Control gear for a furnace power unit sits on one upright steel plate at the side of the centre bay. Two level members, one above the other, carry that plate. Please design the member; both are the same.

Depths are from the cabinet's front face.
- Ends: it is welded between a front post, whose back is at 53 mm, and a rear post, whose front is at 947 mm. Both posts are 50 mm square.
- Gear plate: 4 mm thick, flat against the member's left side, with two M6 x 10 screws in each member at 110 and 470 mm. The plate goes in fully wired, and one fitter must fix it from its face alone.
- Load: plate, devices and wiring weigh about 20 kg, shared by two members and centred at 290 mm.
- Cable ties go round the lower member.

It is dry inside, at about 45 °C. We need 120 a year.

One fitter at the plate's face can't hold nuts behind it, so the screws need threads in the member itself. An M6 x 10 screw through a 4 mm plate has 6 mm left, so I use square tube with a 6 mm wall, which gives six turns at 1 mm pitch.

That wall is far more than the load needs. Each member takes about 100 N, 237 mm from its front end: 100 × 0.237 × 0.657/0.894 = 17 N·m, or under 2 MPa in this section.

The tube is S235, 50 mm square like the posts, and sawn to 894 mm to fit between them. The two M6 holes go through the left wall only, 57 and 417 mm from the front end. They also let air out of the tube, whose ends are closed by welding, so it needs no separate vent. It is powder coated with the body. Powder in the threads would bind the screws, so an M6 tap is run through both holes afterwards; plugs would close the vents in the oven.

CAD program (CadQuery, mm):

```python
"""Gear tie. Origin in the member's middle, 500 mm behind the cabinet's front face; x to the right, y to the rear, z up."""

import cadquery as cq

DEPTH = 1000
SKIN = 3
TUBE = 50
TAPPED_TUBE_T = 6
TIE_L = DEPTH - 2 * SKIN - 2 * TUBE
TIE_HOLE_Y = (110, 470)


def box_tube(side, wall, length):
    outer = cq.Workplane("XY").box(side, length, side).edges("|Y").fillet(2 * wall)
    bore = side - 2 * wall
    inner = cq.Workplane("XY").box(bore, length, bore).edges("|Y").fillet(wall)
    return outer.cut(inner)


holes = (
    cq.Workplane("YZ")
    .pushPoints([(y - DEPTH / 2, 0) for y in TIE_HOLE_Y])
    .circle(6 / 2)
    .extrude(-TUBE)
)  # M6, also vents

result = box_tube(TUBE, TAPPED_TUBE_T, TIE_L).cut(holes)
```
